- Job: the front support of a wrist exoskeleton, on the back of the forearm. It carries the frame rail, the actuator's runner and the return spring.
- Datum: x toward the hand, y toward the thumb, z up; the wrist joint is at x −2, z 70.
- Forearm: 2 mm foam lines radius 31.8 about y 0, z 59.
- Frame rail: Ø7.5, tip at (−86.4, −50, 72.9), falling 1.5° rearward. Flat 2.75 above its axis for 17.5; M3 cross thread 7 from the tip.
- Runner: rail 5 × 3.6 × 68, underside z 92.9, y 0, five M2.5 at 15. Block 19 × 12, its middle travelling x −87.1 to −37.1.
- Spring guide: block 20 × 12 × 4.5 at x −75, y −41, rail underside z 72.45, two M2 in line at 8. Its 62 mm rail slides 37 mm, its tail from x −127 to −90, with a 17 mm strip below, which turns down in front and is clamped by a 1.5 mm plate and two M3 button-head screws. A third such screw, in the tail, stands 1.3 mm above the rail as its stop.
- Loads: 5.2 N m of bending and 2.3 N m of twist from the frame rail, 1.6 N m from the runner, 0.7 N m from the spring's guide.
- 20 a year, each to one wearer's measure.

Each cuff fits one arm and joins a curved shell to three mechanisms, so it is sintered in PA12. It stands on end, so that the layers run round the arm and spreading the shell does not pull them apart.

The wall is full between the rail's block and the crown, where the load passes: about 6.2 mm beside the runner's channel. It thins to about 1.6 mm at the thumb's rim, 43° round. A 14 mm fillet leads the block into the shell.

The runner lies in a tongue 22 mm wide. Its 13 mm channel leaves 4.5 mm of wall on each side, and the channel's ends are the runner's stops. Under the runner's rail 2.1 mm remains, and the screws sink 0.3 mm below the bore, away from the skin.

The frame rail enters a D-shaped socket 18.4 mm deep, whose flat roof stops it turning, helped by the cross screw, which stands in the floor as a pin. The spring's guide goes in from the front, and its block hangs from the roof by two M2 screws. A thin sheath behind the block covers the sliding tail.

The part in build123d (millimetres):

```python
"""Wrist cuff."""

import math
from build123d import *

RIM_EDGE, CUFF_CORNER = 0.7, 10.0  # radius on the cuffs' rims, and of their corners on the thumb side
LEAD = 0.4  # lead-in at sockets and bores
PLAY = 0.2  # on each side, in a printed socket
RUN = 0.4  # on each side of what moves past a printed wall
M3 = 3.0
M3_CLOSE = 3.2
M3_SINK = 6.9
M25_CLOSE = 2.7
M25_SINK = 5.8
M3_BUTTON = (5.7, 1.65)  # head of ISO 7380 M3: across, high
M2_CLEAR = 2.4
M2_HEAD_ROOM = 4.4
RAIL_D = 7.5
RAIL_L = 126.0
RAIL_FLAT, FLAT_L = 2.75, 17.5  # above the axis, at both ends; they key into D-shaped sockets
RAIL_SLOPE = 1.5
RAIL_TIP = (-86.4, -50.0, 72.9)
BLOCK, BLOCK_EDGE = 14.0, 0.7
COLLAR_W, COLLAR_H = 12.0, 11.0
FRONT_BLOCK_X, FRONT_BLOCK_Z, FRONT_COLLAR_L = (-101.7, -68.0), 73.0, 3.1
FRONT_BLOCK_Y = (-57.0, -29.0)  # it holds the rail and the spring's guide side by side
NOSE_L, NOSE_Z, NOSE_WALL = 4.6, (66.4, 78.6), 1.2  # the collar from which the spring comes
CROSS_SCREW_AT, CROSS_SCREW_L, CROSS_HEAD_Z = 7.0, 12.0, 5.6  # from each end of the rail; it draws the flat to the socket's roof, and stands in the floor as a pin
WRIST_R, WRIST_AXIS_Z = 37.0, 60.0
WRIST_BORE, WRIST_BORE_Z, WRIST_WRAP = 31.8, 59.0, 43.0  # tongue, screws and block all lie outside the bore; its axis; its end on the thumb side
WRIST_THIN = [(0, WRIST_R), (14, 34.3), (28, 32.6), (WRIST_WRAP + 2, 32.7)]  # degrees from the crown, and outer radius
HAUNCH_R = 14.0  # the fillet between block and shell
WRIST_REAR = [(-101.5, 99), (-104, 95), (-105.3, 89.5), (-104.4, 82), (-103.6, 73), (-100, 67.5)]
WRIST_FRONT = [(-72, 67.5), (-67, 73.5), (-64, 78.9), (-56.4, 83.6), (-48.6, 92), (-46, 99)]
TONGUE_X, TONGUE_Z, TONGUE_W = (-70.3, -26.2), (WRIST_BORE_Z + WRIST_BORE, 97.1), 22.0
TONGUE_BEVEL = 1.0  # round its underside, which lies on the arm
TONGUE_RAMP, TONGUE_CORNER = (8.0, 2.9), 3.0  # its rear end sinks into the shell: length, fall
GUIDE_H = 4.5
GUIDE_BLOCK = (20.0, 12.0)
GUIDE_BLOCK_HOLES = 8.0
GUIDE_RAIL, GUIDE_PITCH = (6.0, 2.7), 15.0
RUNNER_H = 6.0
RUNNER_BLOCK = (19.0, 12.0)
RUNNER_RAIL = (5.0, 3.6)
GUIDE_SCREW_L, BLOCK_SCREW_L = 4.0, 3.0  # the screws that hold runner and tang end 0.7 or more under the rails' running face; the M2 of the root's block
RUNNER_HOLES = 5
RUNNER_SINK = 0.3
GUIDE_BLOCK_AT, CHANNEL_W, CHANNEL_STEP = -15.3, 13.0, 1.0  # the runner block's middle, from the foot of the actuator's first rib; its channel, whose ends are its stops
TRAVEL = (-48.8, 1.2)  # -24 with the hand level, -44 at 30 degrees of extension; on the front stop the actuator is drawn taut, and ends flexion
ROOT_BLOCK_X, ROOT_RAIL_X, ROOT_HOLE_X, ROOT_HOLES = -75.0, (-126.0, -64.0), -77.5, 4  # the block's middle; the rail's ends, its first hole and their number
ROOT_TRAVEL = (-1.0, 36.0)  # 26 with the hand level, 35 at 20 degrees of extension; the rail's tail meets the end of its sheath, and the tip of the screw in its last hole meets the block
SHEATH_WALL, POWDER_D = 1.0, 3.0  # round the rail's tail, behind the round rail; the hole in its end, by which it is blown clear
BLOCK_POCKET, BLOCK_POCKET_AT = (14.0, 4.0, 11.0), (-77.0, -53.5)  # it lightens the block from below
FIRST_FOOT = (-23.0, 0, 98.9)
SPRING_Y, STRIP_T = -41.0, 0.5
ROOT_W = 17.0
TANG_Z, TANG_END = 72.2, -96.0
TANG_W = 7.0
TIGHT_R = 3.2
SPRING_CORNERS = [(-64, TANG_Z, TIGHT_R), (-59.3, 57.5, 150), (-52.3, 24.4, 23), (8, 23.5, 120), (45, 9.9, 180)]
EYE_R, EYE_NECK, EYE_NECK_L, EYE_CURL = 4.1, 48.0, 2.3, 280.0
HOLDER_T = 1.5
PIVOT = (68.2, 7.0)
RAIL = Pos(RAIL_TIP) * Rot(0, -RAIL_SLOPE, 0)
ALONG_X = Rot(0, 90, 0)
FLIP, ABOUT, ON_BASE = Rot(180, 0, 0), Rot(0, 0, 180), (Align.CENTER, Align.CENTER, Align.MIN)
RAIL_ENDS = [RAIL * ABOUT, RAIL * Pos(-RAIL_L, 0, 0)]  # x runs from each end into the rail
CARRIAGE = Pos(FIRST_FOOT) * Pos(GUIDE_BLOCK_AT, 0, -RUNNER_H)
GUIDE = CARRIAGE * Pos(sum(TRAVEL) / 2, 0, 0)
GUIDE_XS = [(k - (RUNNER_HOLES - 1) / 2) * GUIDE_PITCH for k in range(RUNNER_HOLES)]
GUIDE_SCREWS = [Pos(GUIDE.position.X + x, 0, TONGUE_Z[0] + RUNNER_SINK) * FLIP for x in GUIDE_XS]
BLOCK_XS = (-GUIDE_BLOCK_HOLES / 2, GUIDE_BLOCK_HOLES / 2)
ROOT = Pos(0, SPRING_Y, TANG_Z + STRIP_T / 2)  # the face of the guide's rail that bears the tang
ROOT_XS = [ROOT_HOLE_X - k * GUIDE_PITCH for k in range(ROOT_HOLES)]
TANG_XS = ROOT_XS[:2]
HOLDER = ROOT * Pos(0, 0, -STRIP_T - HOLDER_T)
ROOT_BLOCK_SCREWS = [Pos(ROOT_BLOCK_X + x, SPRING_Y, NOSE_Z[1]) for x in BLOCK_XS]


def flowing(points, start, end):
    """A spline through the points that starts and ends along these directions."""
    return Edge.make_spline([Vector(p) for p in points], [Vector(start).normalized(), Vector(end).normalized()], scale=False)


def sunk_hole(clear, sink, length, relief=3.0):
    """Room for a countersunk screw whose head's face lies at z = 0, shank toward -z."""
    with BuildPart() as hole:
        with BuildSketch(Plane.XZ):
            Polygon((0, relief), (0, -length), (clear / 2, -length), (clear / 2, (clear - sink) / 2 + 0.1), (sink / 2, 0.1), (sink / 2, relief), align=None)
        revolve(axis=Axis.Z)
    return hole.part


def rail_socket(depth):
    """Room for an end of the rail, which lies along +x: a D with its lead-in, and the hole of the cross screw."""
    r, roof = RAIL_D / 2 + PLAY, FLAT_L - 2
    with BuildPart() as room:
        with BuildSketch():
            Polygon((-PLAY, 0), (depth + 1, 0), (depth + 1, r + LEAD), (depth, r + LEAD), (depth - LEAD, r), (-PLAY, r), align=None)
        revolve(axis=Axis.X)
        with BuildSketch(Plane.XZ):
            Polygon((-1, RAIL_FLAT), (roof, RAIL_FLAT), (roof + 1.5, RAIL_FLAT + 1.5), (-1, RAIL_FLAT + 1.5), align=None)
        extrude(amount=RAIL_D, both=True, mode=Mode.SUBTRACT)
        with Locations((CROSS_SCREW_AT, 0, CROSS_HEAD_Z)):
            add(sunk_hole(M3_CLOSE, M3_SINK, CROSS_SCREW_L + 1))
    return room.part


def polar(axis, radius, angle, side=1):
    """A point across the arm, so many degrees from the crown (1) or the keel (-1) toward the thumb."""
    return (axis[0] + radius * math.sin(math.radians(angle)), axis[1] + side * radius * math.cos(math.radians(angle)))


def shell(outline, section, radius, axis, side, wrap):
    """A cuff's wall of this section across the arm: as much as the outline covers of a cylinder along x, and no further round than wrap."""
    arc = [(-150, *polar(axis, radius, a, side)) for a in (-110, 0, wrap)]
    skin = (Face.extrude(Edge.make_three_point_arc(*arc), (300, 0, 0)) & outline).faces()[0]
    with BuildPart() as wall:
        thicken(skin, BLOCK * 0.7, both=True)
        rim = wall.faces().sort_by(Axis.Y)[-1]
        fillet(rim.edges().sort_by(SortBy.LENGTH)[:2], CUFF_CORNER)
        extrude(Plane.YZ * section, amount=150, both=True, mode=Mode.INTERSECT)
        sides = wall.faces().filter_by(lambda face: abs(face.normal_at().X) < 1e-6 and face.area > 150)
        fillet([e for face in sides for e in face.edges() if sum(e in other.edges() for other in sides) == 1], RIM_EDGE)
    return wall.part


def root_room():
    """Room in the front block for the spring's root and its guide, which go in from the front; heights are from the rail's face on the tang."""
    mouth, tail = FRONT_BLOCK_X[1] + 2 * NOSE_L, ROOT_RAIL_X[0] + ROOT_TRAVEL[0]
    seat, under = ROOT_BLOCK_X - GUIDE_BLOCK[0] / 2 - PLAY, -STRIP_T - HOLDER_T - RUN
    groove = M3_BUTTON[0] + 2 * RUN
    bend = TANG_END + spring_bends()[0][0] + ROOT_TRAVEL[0] + TIGHT_R - 2 * RUN
    ways = [  # rear, front, width, floor, roof
        (seat, mouth, GUIDE_BLOCK[1] + 2 * PLAY, 0, GUIDE_H),  # the guide's block
        (tail, mouth, GUIDE_RAIL[0] + 2 * RUN, under, GUIDE_RAIL[1] + 2 * RUN),  # its rail, whose tail rises under load
        (tail, seat, M3 + 2 * RUN, 0, GUIDE_SCREW_L + 2 * RUN),  # the tip of the stop screw
        (TANG_END + ROOT_TRAVEL[0] - RUN, mouth, TANG_W + 2 * RUN, under, RUN),  # the tail of the tang and of its holder
        (seat, mouth, ROOT_W + 2 * RUN, under, RUN),  # their wide part
        (bend, mouth, ROOT_W + 2 * RUN, -BLOCK, 0),  # the spring's first leg
        (TANG_XS[-1] + ROOT_TRAVEL[0] - groove / 2, mouth, groove, under - M3_BUTTON[1], 0),  # the heads of the tang's screws
    ]
    with BuildPart() as room:
        for rear, front, width, floor, roof in ways:
            with Locations((rear, 0, floor)):
                Box(front - rear, width, roof - floor, align=(Align.MIN, Align.CENTER, Align.MIN))
        with Locations(Pos(tail, 0, -STRIP_T) * ALONG_X):
            Cylinder(POWDER_D / 2, 6 * SHEATH_WALL)
    return room.part


def spring_bends():
    """From the tang on: the straight before each bend, its angle (upward is positive), and its inner radius."""
    neck, r = math.radians(EYE_NECK), EYE_R + STRIP_T / 2
    eye = Vector(PIVOT) - Vector(math.sin(neck), math.cos(neck)) * r
    corners = [Vector(TANG_END, TANG_Z), *[Vector(c[:2]) for c in SPRING_CORNERS], eye - Vector(math.cos(neck), -math.sin(neck)) * EYE_NECK_L, eye]
    legs = [b - a for a, b in zip(corners, corners[1:])]
    turns = [math.atan2(b.Y, b.X) - math.atan2(a.Y, a.X) for a, b in zip(legs, legs[1:])]
    radii = [c[2] for c in SPRING_CORNERS] + [TIGHT_R]
    cuts = [0, *[(radius + STRIP_T / 2) * math.tan(abs(turn) / 2) for radius, turn in zip(radii, turns)], 0]
    straights = [leg.length - a - b for leg, a, b in zip(legs, cuts, cuts[1:])]
    return list(zip(straights, [*map(math.degrees, turns), EYE_CURL], [*radii, EYE_R]))


(x0, x1), (y0, y1), axis = FRONT_BLOCK_X, FRONT_BLOCK_Y, (0, WRIST_AXIS_Z)
with BuildPart() as outline:
    with BuildSketch(Plane.XZ):
        with BuildLine():
            add([flowing(WRIST_REAR, (-0.7, -0.7), (1, 0)), flowing(WRIST_FRONT, (1, 0), (0.2, 1))])
            Line(WRIST_REAR[-1], WRIST_FRONT[0])
            Line(WRIST_FRONT[-1], WRIST_REAR[0])
        make_face()
    extrude(amount=2 * WRIST_R, both=True)
with BuildSketch() as section:
    with BuildLine():
        full = ThreePointArc(*[polar(axis, WRIST_R, a) for a in (-90, -45, 0)])
        thin = flowing([polar(axis, radius, a) for a, radius in WRIST_THIN], full % 1, Vector(1, 0).rotate(Axis.Z, -WRIST_THIN[-1][0]))
        add(thin)
        Polyline(thin @ 1, axis, full @ 0)
    make_face()
    with Locations((0, WRIST_BORE_Z)):
        Circle(WRIST_BORE, mode=Mode.SUBTRACT)
with BuildPart() as tongue:
    (rear, front), (under, top), (ramp, fall) = TONGUE_X, TONGUE_Z, TONGUE_RAMP
    with BuildSketch(Plane.XZ):
        Polygon((rear - ramp, under), (front, under), (front, top), (rear, top), (rear - ramp, top - fall), align=None)
    extrude(amount=TONGUE_W / 2, both=True)
    fillet(tongue.edges().filter_by(Axis.Z).group_by(Axis.X)[-1], TONGUE_CORNER)
    chamfer(tongue.edges().group_by(Axis.Z)[0].sort_by(Axis.X)[1:], TONGUE_BEVEL)
    fillet(tongue.edges().filter_by(Axis.Y).group_by(Axis.X)[-1].sort_by(Axis.Z)[-1], RIM_EDGE)
with BuildPart() as block:
    with Locations(((x0 + x1) / 2, (y0 + y1) / 2, FRONT_BLOCK_Z)):
        Box(x1 - x0, y1 - y0, BLOCK)
    chamfer(block.edges(), BLOCK_EDGE)
    # the rail's collar, and the sheath of the guide's tail
    sheath_w, sheath_h = GUIDE_RAIL[0] + 2 * (RUN + SHEATH_WALL), HOLDER_T + STRIP_T + GUIDE_SCREW_L + 3 * RUN + 2 * SHEATH_WALL
    with BuildSketch(Plane.YZ.offset(x0)):
        with Locations((RAIL_TIP[1] - COLLAR_W / 2, FRONT_BLOCK_Z)):
            RectangleRounded(SPRING_Y + sheath_w / 2 + NOSE_WALL - RAIL_TIP[1] + COLLAR_W / 2, COLLAR_H, BLOCK_EDGE, align=(Align.MIN, Align.CENTER))
    extrude(amount=-FRONT_COLLAR_L)
    with BuildSketch(Plane.YZ.offset(x0)):
        with Locations((SPRING_Y, HOLDER.position.Z - RUN - SHEATH_WALL)):
            RectangleRounded(sheath_w, sheath_h, BLOCK_EDGE, align=(Align.CENTER, Align.MIN))
    extrude(amount=ROOT_RAIL_X[0] + ROOT_TRAVEL[0] - 2 * SHEATH_WALL - x0)
    # the spring's collar
    with BuildSketch(Plane.YZ.offset(x1 - BLOCK_EDGE)):
        with Locations((SPRING_Y, NOSE_Z[0])):
            RectangleRounded(ROOT_W + 2 * (RUN + NOSE_WALL), NOSE_Z[1] - NOSE_Z[0], BLOCK_EDGE, align=(Align.CENTER, Align.MIN))
    extrude(amount=NOSE_L + BLOCK_EDGE)
    # haunch from the block's top into the shell
    with BuildSketch(Plane.YZ.offset(x0 + BLOCK_EDGE)):
        top, reach = FRONT_BLOCK_Z + BLOCK / 2, WRIST_R - PLAY / 2 + HAUNCH_R
        lean = -math.degrees(math.acos((top + HAUNCH_R - WRIST_AXIS_Z) / reach))
        foot = (polar(axis, reach, lean)[0], top)
        with BuildLine():
            arc = TangentArc(foot, polar(axis, reach - HAUNCH_R, lean), tangent=(1, 0))
            Polyline(arc @ 1, polar(axis, WRIST_BORE - 1, lean), (y1, top - 2), (foot[0], top - 2), foot)
        make_face()
    extrude(amount=x1 - x0 - 2 * BLOCK_EDGE)
    with Locations(Pos(x0, 0, WRIST_BORE_Z) * ALONG_X):
        Cylinder(WRIST_BORE, 4 * WRIST_R, mode=Mode.SUBTRACT)
with BuildPart() as cuff:
    add(shell(outline.part, section.sketch, WRIST_R, axis, 1, WRIST_WRAP))
    add([tongue.part, block.part])
    # the rail's socket
    add(RAIL_ENDS[0] * rail_socket(RAIL_TIP[0] - x0 + FRONT_COLLAR_L), mode=Mode.SUBTRACT)
    # the room of the spring's guide, and the screws of its block
    add(ROOT * root_room(), mode=Mode.SUBTRACT)
    with BuildSketch(Plane.XY.offset(NOSE_Z[1])):
        with Locations(*[(place.position.X, SPRING_Y) for place in ROOT_BLOCK_SCREWS]):
            Circle(M2_HEAD_ROOM / 2)
        with Locations((ROOT_BLOCK_X + BLOCK_XS[1], SPRING_Y)):
            Rectangle(NOSE_L, M2_HEAD_ROOM, align=(Align.MIN, Align.CENTER))
    extrude(amount=GUIDE_H, mode=Mode.SUBTRACT)
    with Locations(*ROOT_BLOCK_SCREWS):
        Hole(M2_CLEAR / 2, BLOCK_SCREW_L)
    with Locations((*BLOCK_POCKET_AT, FRONT_BLOCK_Z - BLOCK / 2)):
        Box(*BLOCK_POCKET, align=ON_BASE, mode=Mode.SUBTRACT)
    # the runner's channel, the groove that locates its rail, and its screws
    channel = RUNNER_BLOCK[0] + TRAVEL[1] - TRAVEL[0]
    with Locations(GUIDE):
        Box(channel, RUNNER_RAIL[0] + 2 * PLAY, RUNNER_H, align=ON_BASE, mode=Mode.SUBTRACT)
    with Locations(GUIDE * Pos(0, 0, CHANNEL_STEP)):
        Box(channel, CHANNEL_W, RUNNER_H, align=ON_BASE, mode=Mode.SUBTRACT)
    with Locations(*GUIDE_SCREWS):
        add(sunk_hole(M25_CLOSE, M25_SINK, GUIDE_SCREW_L), mode=Mode.SUBTRACT)

result = cuff.part
```
